Two motor cables, 7.6 and 4.6 mm thick, leave the cable room of a robot's cast frame side by side. They pass through standard brass glands, M16 × 1.5 and M12 × 1.5, 18 and 14 mm across flats, with 6 mm of thread. The opening in the frame is a round window of 42 mm.

Design what closes that window and carries the glands. Around it the frame has a milled seat, 66 by 74 mm with 11 mm corner radii, and four M4 threads 44 by 52 mm apart, centred on the window. A 1 mm gasket lies between. The glands must be tightened with an open spanner from outside, and a tug on a cable must not loosen them. Weld dust, IP40. Each robot has two such openings: 1,200 a year.

A flat plate does this, so it is laser-cut from aluminium sheet and only the two gland threads are tapped.

The glands sit on the centre line, 10 mm to one side and 12 mm to the other. Their threads then reach 18 mm from the middle each way and stay inside the 21 mm radius of the window. At 22 mm apart the two hexagons keep over 3 mm between their corners, and 8 mm of metal remains between the threads.

Thickness comes from the thread: 5 mm gives just over three turns at 1.5 mm pitch, which suits a gland that only holds a cable. A 3 mm sheet would leave two turns, or need nuts inside the frame.

The outline is 56 by 64 mm, 6 mm beyond the screw centres, so it drops into the seat with 5 mm all round.

The model, in build123d:

```python
"""Gland plate."""

import math
from collections import namedtuple
from build123d import *

DRAFT = 1.5
LEAD_IN = 0.5
PITCH = {3: 0.5, 4: 0.7, 5: 0.8, 6: 1, 8: 1.25, 10: 1.5, 12: 1.5, 16: 1.5}  # M12 and M16 fine: plugs and glands
CLEARANCE = {3: 3.4, 4: 4.5, 5: 5.5, 6: 6.6, 8: 9, 10: 11, 16: 18.5}
GLAND_PLATE = (56, 64, 5)
GLAND_SCREWS = (44, 52)
GLANDS = {"Power": (16, -10, 7.6), "Signal": (12, 12, 4.6)}  # thread, place, cable
AXES = {"X": Vector(1, 0, 0), "Y": Vector(0, 1, 0), "Z": Vector(0, 0, 1)}
CUT = Mode.SUBTRACT


def point(axis, at, level):
    u, v = at
    return Vector({"X": (level, u, v), "Y": (u, level, v), "Z": (u, v, level)}[axis])


def on(axis, at, level, way=1, turn=0):
    """A place whose z runs along the axis, or against it."""
    return Plane(point(axis, at, level), point(axis, polar(1, turn), 0), AXES[axis] * way).location


def polar(radius, angle, about=(0, 0)):
    return about[0] + radius * math.cos(math.radians(angle)), about[1] + radius * math.sin(math.radians(angle))


def heading(a, b):
    return math.degrees(math.atan2(b[1] - a[1], b[0] - a[0]))


def four(size, about=(0, 0), turn=0):
    return [polar(v * size[1] / 2, turn + 90, polar(u * size[0] / 2, turn, about)) for u, v in ((1, 1), (-1, 1), (-1, -1), (1, -1))]


def corners(polygon):
    """The plan of a polygon with rounded corners."""
    plan = []
    for before, (u, v, radius), after in zip(polygon[-1:] + polygon, polygon, polygon[1:] + polygon[:1]):
        way = heading(before, (u, v))
        bend = (heading((u, v), after) - way + 180) % 360 - 180
        radius = math.copysign(radius, bend)
        plan.append((*polar(radius / math.cos(math.radians(bend / 2)), way + 90 + bend / 2, (u, v)), radius))
    return plan


def oblong(size, radius, about=(0, 0), turn=0):
    return corners([(*at, radius) for at in four(size, about, turn)])


def face(plan):
    """The sketch inside a plan."""
    with BuildSketch() as sketch:
        if len(plan) == 1:
            with Locations(plan[0][:2]):
                Circle(plan[0][2])
        else:
            pairs = list(zip(plan, plan[1:] + plan[:1]))
            outward = [heading(a, b) - math.degrees(math.acos((a[2] - b[2]) / math.dist(a[:2], b[:2]))) for a, b in pairs]
            with BuildLine():
                for k, (a, b) in enumerate(pairs):
                    sweep = (outward[k] - outward[k - 1]) % 360 - 360 * (a[2] < 0)
                    ThreePointArc(*[polar(a[2], outward[k - 1] + sweep * part, a) for part in (0, 0.5, 1)])
                    Line(polar(a[2], outward[k], a), polar(b[2], outward[k], b))
            make_face()
    return sketch.face()


def chamfered(profile):
    points = []
    for before, here, after in zip(profile[-1:] + profile, profile, profile[1:] + profile[:1]):
        points += [polar(here[2], heading(here, to), here) for to in (before, after)] if here[2:] else [here]
    return points


def pad(axis, plan, start, end, draft=DRAFT, edge=0, mode=Mode.ADD):
    """A plan extruded from start to end, with draft, and a radius round its far edge."""
    place = on(axis, (0, 0), start, math.copysign(1, end - start))
    if Plane(place).y_dir.dot(point(axis, (0, 1), 0)) < 0:
        plan = [(u, -v, radius) for u, v, radius in reversed(plan)]
    with BuildPart() as block:
        extrude(face(plan), abs(end - start), dir=(0, 0, 1), taper=draft)
        if edge:
            fillet(block.faces().sort_by(Axis.Z)[-1].edges(), edge)
    add(place * block.part, mode=mode)


def turned(profile, place=Location(), mode=Mode.ADD):
    with BuildPart() as body:
        with BuildSketch(Plane.XZ):
            Polygon(*chamfered(profile), align=None)
        revolve(axis=Axis.Z)
    add(place * body.part, mode=mode)


Cut = namedtuple("Cut", "kind name axis places size mouth floor frame", defaults=[None])  # a slanted cut has a frame of its own


def hole(kind):
    return lambda name, axis, places, size, mouth, floor: Cut(kind, name, axis, places, size, mouth, floor)


seat, recess, drilled, tapped, reamed, countersunk = map(hole, ("seat", "recess", "drill", "tap", "ream", "sink"))
DRILL_POINT = math.tan(math.radians(20))
TAP_RUNOUT, REAM_RUNOUT, REAM_STOCK, SUNK_HEAD = 2, 1, (0.2, 0.5), 2.24


def core_size(cut):
    """The drill that goes before a tap or a reamer."""
    return round(cut.size - (PITCH[cut.size] if cut.kind == "tap" else REAM_STOCK[cut.size > 13]), 1)


def hole_profile(cut):
    r, depth = cut.size / 2, abs(cut.mouth - cut.floor)
    if cut.kind == "seat":
        return [(0, 0), (r + LEAD_IN, 0), (r, -LEAD_IN), (r, -depth), (0, -depth)]
    if cut.kind == "recess":
        return [(0, 0), (r, 0), (r, -depth), (0, -depth)]
    if cut.kind == "sink":
        head, r = SUNK_HEAD * r, CLEARANCE[cut.size] / 2
        return [(0, 0), (head, 0), (r, r - head), (r, -depth), (0, -depth)]
    if cut.kind == "drill":
        return [(0, 0), (r, 0), (r, -depth), (0, -depth - r * DRILL_POINT)]
    core, end = core_size(cut) / 2, depth + (TAP_RUNOUT * PITCH[cut.size] if cut.kind == "tap" else REAM_RUNOUT)
    return [(0, 0), (r, 0), (r, -depth), (core, -depth), (core, -end), (0, -end - core * DRILL_POINT)]


def machine(cuts):
    tools = []
    for cut in cuts:
        with BuildPart() as tool:
            if cut.kind in ("mill", "undercut"):
                pad(cut.axis, cut.places, cut.mouth, cut.floor, draft=0)
                places = [Location()]
            elif cut.kind == "rim":
                pad(cut.axis, cut.places, cut.mouth, cut.floor, draft=0)
                pad(cut.axis, [cut.size], cut.mouth, cut.floor, draft=0, mode=CUT)
                places = [Location()]
            else:
                turned(hole_profile(cut))
                places = [on(cut.axis, at, cut.mouth, math.copysign(1, cut.mouth - cut.floor)) for at in cut.places]
        tools += [(cut.frame or Location()) * place * tool.part for place in places]
    if tools:
        add(tools, mode=CUT)


def plate(plan, thickness, holes=(), window=None):
    """Flat stock: holes are (places, diameter)."""
    with BuildSketch() as blank:
        add(face(plan))
        if window:
            add(face(window), mode=CUT)
        for places, diameter in holes:
            with Locations(*places):
                Circle(diameter / 2, mode=CUT)
    extrude(blank.sketch, thickness, dir=(0, 0, 1))


GLAND_PLATE_CUTS = [tapped("gland", "Z", [(place, 0)], thread, GLAND_PLATE[2], -3) for thread, place, _ in GLANDS.values()]

with BuildPart() as lid:
    plate(oblong(GLAND_PLATE, 4), GLAND_PLATE[2], [(four(GLAND_SCREWS), CLEARANCE[4])])
    machine(GLAND_PLATE_CUTS)

result = lid.part
```
